In a 2,000 kg forklift's fork frame, two horizontal steel bars, each 100 high and 50 deep, lie one above the other with 207 mm between them. Load on the forks twists the upper bar forward, and a pair of uprights centred 170 mm each side of the middle must lead that twist into the lower bar: about 1.3 kNm each, at the upper end. Forks slide along the bars' front faces, a fixed carriage passes 8 mm behind their rear faces, and a camera's plate ends 110 mm from the middle. At two per truck the shop needs 800 a year.

Twist arrives as bending from front to back, so depth counts most. The forks in front and the carriage behind limit that depth to about the bars' own 50 mm. I use all of it and make the post 100 mm wide.

Bending is then 1.3 kNm / (100 × 50² / 6) mm³ = 31 MPa. The sharp corners at the welds see more, so the welds are fully penetrated.

This is the section of the fork bars themselves. The post is a 207 mm length sawn from the same S355 flat bar. Square ends would leave no groove for a weld through 50 mm, so each end has a 45° bevel from the front and another from the rear, both 24 mm deep, with a 2 mm root left between them. The root is gouged out before the second side is welded. With the welds ground flat, both faces come flush with the bars, and the forks slide past.

Centred at 170 mm, the post starts 120 mm from the middle, 10 mm clear of the camera's plate.

The part in build123d (millimetres):

```python
"""Stout post, lying on its rear face: x runs across the truck, y up and z forward."""

from functools import cache
from build123d import *

UPRIGHT = (Align.CENTER, Align.CENTER, Align.MIN)
FORK_LOW = 8
FORK_BAR = (1020, 100, 50)
ISO_LOW = FORK_LOW + 76
ISO_HIGH = 407
FORK_BAR_Z = (ISO_LOW + FORK_BAR[1] / 2, ISO_LOW + ISO_HIGH - FORK_BAR[1] / 2)
STOUT_POST = 100
WELD_ROOT = 2  # left between the two bevels of each end


@cache
def flat_bar(length, width, thickness):
    with BuildPart() as bar:
        Box(length, width, thickness, align=UPRIGHT)
    return bar.part


FORK_GAP = FORK_BAR_Z[1] - FORK_BAR_Z[0] - FORK_BAR[1]

def make_stout_post():
    """Its ends are bevelled from front and rear for fully penetrated welds, which are ground flush."""
    with BuildPart() as post:
        add(flat_bar(STOUT_POST, FORK_GAP, FORK_BAR[2]))
        chamfer(post.edges().filter_by(Axis.X), (FORK_BAR[2] - WELD_ROOT) / 2)
    return post.part


result = make_stout_post()
```
